Join two 15 mm shafts end to end inside a turning tube of 29 mm bore, so that a robot's wrist can be plugged in and pulled off. Zero is the end of the long shaft, which stays with this piece for good. The wrist's shaft begins 2 mm further on. It carries a 5 × 5 key, 14 mm long, from 6 to 20 mm, and thickens to 18 mm at 27. It has to slide in blind and float a little lengthwise. Peak torque is 12.7 N m in both directions, at up to 2900 rpm, in a dry space. 300 are needed yearly.

A plain sleeve does both jobs: fixed on one shaft, sliding on the other. It is 24 across, which leaves 2.5 mm to the tube all round, and 50 long. Of that, 26 mm covers the long shaft and 24 reaches past its end, taking in the whole key and stopping 3 mm before the thick part.

The bore is 15.04 throughout. On the long shaft that gap takes retaining compound, backed by a 4 mm spring pin right through, 13 mm from the end. The keyway is broached through the full length, as a broach must run out, and the pin's hole lies square to it so that the two don't weaken the same wall. Over the keyway 2.2 mm of steel remains. The key's flanks see under 100 MPa at peak, which C45 turned from bar carries.

The part in build123d (millimetres):

```python
"""Twist sleeve. z runs toward the wrist from the sleeve's rear end, so the end of the long shaft, the brief's zero, lies at z = 26."""

import math
from typing import NamedTuple
from build123d import *

FOREARM = 1650  # elbow pin forward to the wrist centre
STOCK = 3  # on cast faces that are machined
DRAFT = 1.5
LEAD_IN = 0.5
O_RING_LEAD = (1.2, 1.2 / math.tan(math.radians(30)))  # width and depth of the lead-in on a bore that takes an O-ring; no chamfer mill gives 20 degrees
PRESS = 0.04  # here it is added to the bore and to the keyway's width, as clearance
SLOT_PLAY, SLOT_ROOM = 0.02, 0.5  # of a dowel in its slot: across, and toward each end
KEYS = {15: (5, 5, 3, 2.3), 22: (6, 6, 3.5, 2.8), 30: (8, 7, 4, 3.3), 35: (10, 8, 5, 3.3)}  # DIN 6885, by shaft: width, height, depth in shaft, in hub


def level(z, x=0, y=0, out=1):
    return Plane((x, y, z), (1, 0, 0), (0, 0, out))


def across(y, x=0, z=0, out=1):
    return Plane((x, y, z), (1, 0, 0), (0, out, 0))


def along(x, y=0, z=0, out=1):
    return Plane((x, y, z), (0, 1, 0), (out, 0, 0))


class Seat(NamedTuple):
    """Stepped bore under a plane: (diameter, depth), widest first; depth 0 faces the plane. cored: the hole that is cast. sealed: the step that an O-ring goes into.
    The step under a faced mouth has a lead-in, and so has the step eased."""
    on: Plane
    steps: list
    cored: float = 0
    stock: float = STOCK + 1
    sealed: float = 0
    eased: float = 0


class Spigot(NamedTuple):
    """A round of diameter d that stands high under a plane, cleared out to the diameter reach."""
    on: Plane
    d: float
    high: float
    reach: float


class Pad(NamedTuple):
    """A face milled flat within a belt of circles."""
    on: Plane
    circles: list
    stock: float = STOCK + 1


class Holes(NamedTuple):
    """Equal holes; z of each place points out of the metal. thread: the tap's size; depth: of the thread or the full diameter."""
    at: list
    d: float
    depth: float
    through: bool = True
    thread: float = 0
    pitch: float = 0
    reamed: bool = False

    @property
    def drilled(self):
        return self.depth + (0 if self.through else 3 * self.pitch + self.reamed)


class Slot(NamedTuple):
    """A slot for a dowel of diameter d. It runs along x of its place, toward the pilot or dowel that centres the piece, so it only clocks."""
    at: Location
    d: float
    depth: float

    @property
    def circles(self):
        return [(s * SLOT_ROOM, 0, (self.d + SLOT_PLAY) / 2) for s in (-1, 1)]


def belt(circles):
    """The outline of a belt laid anticlockwise round circles (x, y, r); it runs hollow round those with r < 0."""
    if len(circles) == 1:
        return Face(Wire.make_circle(circles[0][2], level(0, *circles[0][:2])))
    pairs = list(zip(circles, circles[1:] + circles[:1]))
    normals = [math.atan2(y1 - y0, x1 - x0) - math.acos((r0 - r1) / math.hypot(x1 - x0, y1 - y0)) for (x0, y0, r0), (x1, y1, r1) in pairs]
    rim = lambda c, a: Vector(c[0] + c[2] * math.cos(a), c[1] + c[2] * math.sin(a))
    edges = []
    for (circle, following), came, goes in zip(pairs, normals[-1:] + normals, normals):
        turn = (goes - came) % math.tau if circle[2] > 0 else -((came - goes) % math.tau)
        edges += [Edge.make_three_point_arc(rim(circle, came), rim(circle, came + turn / 2), rim(circle, goes)), Edge.make_line(rim(circle, goes), rim(following, goes))]
    return Face(Wire(edges))


def slab(circles, on, thick, edge=0, draft=DRAFT):
    """A belt's outline raised from a plane with draft, its far edge rounded."""
    outline = belt(circles)
    solid = Solid.extrude_taper(outline, (0, 0, abs(thick)), draft) if draft else Solid.extrude(outline, (0, 0, abs(thick)))
    if edge:
        solid = solid.fillet(edge, solid.faces().sort_by(Axis.Z)[-1].edges())
    return (solid if thick > 0 else solid.mirror(Plane.XY)).moved(on.location)


def course(points):
    """The edges of a closed line in the xz plane through corners (r, z), or (r, z, radius) where they are rounded."""
    at, marks = [Vector(p[0], 0, p[1]) for p in points], []
    for k, point in enumerate(points):
        back, on = (at[k - 1] - at[k]).normalized(), (at[(k + 1) % len(at)] - at[k]).normalized()
        half, radius = math.radians(back.get_angle(on)) / 2, point[2] if len(point) > 2 else 0
        leg = radius / math.tan(half)
        marks.append((at[k] + back * leg, at[k] + (back + on).normalized() * radius * (1 / math.sin(half) - 1), at[k] + on * leg) if radius else (at[k],))
    edges = []
    for mark, following in zip(marks, marks[1:] + marks[:1]):
        edges += ([Edge.make_three_point_arc(*mark)] if len(mark) > 1 else []) + [Edge.make_line(mark[-1], following[0])]
    return edges


def contour(points):
    return Face(Wire(course(points)))


def spun(points, on=Plane.XY):
    """A contour revolved about the plane's normal."""
    return Solid.revolve(contour(points), 360, Axis.Z).moved(on.location)


def block(x0, x1, y0, y1, z0, z1):
    return Solid.make_box(x1 - x0, y1 - y0, z1 - z0, level(z0, x0, y0))


def cutters(feature):
    """The solids that a seat, spigot, pad, slot or set of holes takes away."""
    if isinstance(feature, Slot):
        return [slab(feature.circles, Plane(feature.at).offset(-feature.depth), feature.depth + 0.5, draft=0)]
    if isinstance(feature, Pad):
        return [slab(feature.circles, feature.on, feature.stock, draft=0)]
    if isinstance(feature, Spigot):
        r = feature.d / 2
        return [spun([(0, 0), (r - LEAD_IN, 0), (r, -LEAD_IN), (r, -feature.high), (feature.reach / 2, -feature.high), (feature.reach / 2, STOCK + 1), (0, STOCK + 1)], feature.on)]
    if isinstance(feature, Seat):
        points, top = [(0, feature.stock)], feature.stock
        for d, depth in feature.steps:
            wide, deep = O_RING_LEAD if d == feature.sealed else (LEAD_IN, LEAD_IN)
            points += [*[(d / 2 + wide, top)] * (top > 0), (d / 2 + wide, min(top, 0)), (d / 2, min(top, 0) - deep)] if top == 0 or d in (feature.sealed, feature.eased) else [(d / 2, top)]
            points.append((d / 2, top := -depth))
        return [spun([*points, (0, top)], feature.on)]
    r, major, end = feature.d / 2, (feature.thread or feature.d) / 2, -feature.drilled
    wall = [(major, end), (0, end)] if feature.through else [*([(major, -feature.depth), (r, -feature.depth)] if feature.thread else []), (r, end), (0, end - r * math.tan(math.radians(31)))]
    hole = spun([(0, 0.5), (major, 0.5), *wall])
    return [hole.moved(place) for place in feature.at]


def machine(*features):
    """Cuts the features from the piece that is being built."""
    for feature in features:
        add(cutters(feature), mode=Mode.SUBTRACT)


class Turned(NamedTuple):
    """A lathe piece along z from 0: (diameter, length) of each step outside, and of each step of its bore."""
    outer: list
    inner: list = []

    @property
    def length(self):
        return sum(length for _, length in self.outer)


def flank(steps, way):
    """Corners (r, z) along a lathe piece's steps, with a lead-in on each outside corner; way is 1 outside and -1 in a bore."""
    points, z = [], 0
    for k, (d, length) in enumerate(steps):
        ease = [LEAD_IN * (d > 0 and (j in (-1, len(steps)) or way * (d - steps[j][0]) > 4 * LEAD_IN)) for j in (k - 1, k + 1)]
        points += [(d / 2 - way * ease[0], z)] + [(d / 2, z + ease[0])] * bool(ease[0])
        z += length
        points += [(d / 2, z - ease[1])] * bool(ease[1]) + [(d / 2 - way * ease[1], z)]
    return points


def section(piece):
    return contour(flank(piece.outer, 1) + flank(piece.inner or [(0, piece.length)], -1)[::-1])


def hub_keyway(shaft, z0, z1):
    width, _, _, depth = KEYS[shaft]
    return block(0, shaft / 2 + depth, -(width + PRESS) / 2, (width + PRESS) / 2, z0, z1)


def key_shape(shaft, length, z, high):
    """A round-ended key, or its seat, on the +x side of a shaft along z."""
    width, _, depth, _ = KEYS[shaft]
    return slab([(0, z + way * (length - width) / 2, width / 2) for way in (-1, 1)], along(shaft / 2 - depth), high, draft=0)


TWIST_SHAFT_X, TWIST_SHAFT_D = (-176, FOREARM - 240), 15  # where the long shaft begins and ends, forward of the elbow pin, and its diameter
TWIST_SLEEVE, TWIST_SLEEVE_X = Turned([(24, 50)], [(TWIST_SHAFT_D + PRESS, 50)]), TWIST_SHAFT_X[1] - 26
SPRING_PIN = 4
TWIST_PIN_X = TWIST_SLEEVE_X + 13


def cross_holes(d, depth, heights, sides=(1, -1)):
    """For spring pins, square to the keyways."""
    return Holes([across(s * d / 2, 0, z, s).location for z in heights for s in sides], SPRING_PIN, depth)


TWIST_SLEEVE_HOLES = (cross_holes(24, 24, [TWIST_PIN_X - TWIST_SLEEVE_X], [1]),)
piece = TWIST_SLEEVE
holes = TWIST_SLEEVE_HOLES
keys = ()
keyway = TWIST_SHAFT_D

with BuildPart() as part:
    revolve(section(piece), Axis.Z)
    machine(*holes)
    for key in keys:
        add(key_shape(*key, 12), mode=Mode.SUBTRACT)
    if keyway:
        add(hub_keyway(keyway, 0, piece.length), mode=Mode.SUBTRACT)

result = part.part
```
